A guide wheel turns on a ball bearing, and an M8 axle clamps the bearing's inner ring to a carriage member. This part sits between the two. Heights are from the inner ring's end face.

1. The inner ring is 12.5 mm in outside diameter. Nothing else of the bearing may be touched.
2. The carriage member's face is at height 3.5. On two wheels it is aluminium.
3. The axle's shank is 8 mm.
4. The wheel turns round this part: its 22 mm bore ends at height 2.5. A retaining ring of 19 mm inside diameter lies in it up to height 1.02.
5. Take 5 kN of clamping force.
6. Grit falls on it. 600 are needed a year.

One end must be small and the other wide, so this is a stepped ring.

The lower end is 12 mm in diameter, inside the inner ring's 12.5 mm, and stays clear of seal and outer ring. At 2.2 mm up it widens to an 18 mm flange, 1.3 mm thick. With its chamfers the flange's face has about 180 mm², but so thin a flange doesn't load all of it evenly. Spread at 45° from the 12 mm end, the force reaches a diameter of 14.6 mm, or about 108 mm², so 5 kN presses the aluminium with about 46 MPa. A plain 12 mm ring would bear on about 43 mm² and press with over 110 MPa.

The flange turns nowhere against the wheel: it has 2 mm of radial room in the 22 mm bore, and starts 1.2 mm above the retaining ring. It also covers part of the open bore from falling grit.

The bore is 8.1 mm, to slide over the axle. All surfaces are round, so it is turned from free-cutting bar, chamfered 0.3 mm and blackened.

The model, in build123d:

```python
"""Wheel spacer."""

from math import hypot
from build123d import *

SPACER_H = 3.5
WHEEL_SPACER = [(4.05, 0), (6, 0, 0.3), (6, 2.2), (9, 2.2, 0.3), (9, SPACER_H, 0.3), (4.05, SPACER_H, 0.3)]


def outline(points, radius=0):
    turn = sum(a[0] * b[1] - a[1] * b[0] for a, b in zip(points, [*points[1:], points[0]]))
    with BuildSketch(mode=Mode.PRIVATE) as s:
        Polygon(*(points if turn > 0 else points[::-1]), align=None)
        if radius:
            fillet(s.vertices(), radius)
    return s.sketch


def chamfered(profile):
    """The corners (r, z) of a turned profile; a third number chamfers that corner."""
    points = []
    for before, p, after in zip([profile[-1], *profile], profile, [*profile[1:], profile[0]]):
        for q in (before, after) if len(p) > 2 else (None,):
            step = p[2] / hypot(q[0] - p[0], q[1] - p[1]) if q else 0
            points.append((p[0] + (q[0] - p[0]) * step, p[1] + (q[1] - p[1]) * step) if q else p)
    return points


def turn(profile, place=Location(), mode=Mode.ADD):
    revolve(place * (Plane.XZ * outline(chamfered(profile))), Axis(place), mode=mode)


profile = WHEEL_SPACER

with BuildPart() as p:
    turn(profile)

result = p.part
```
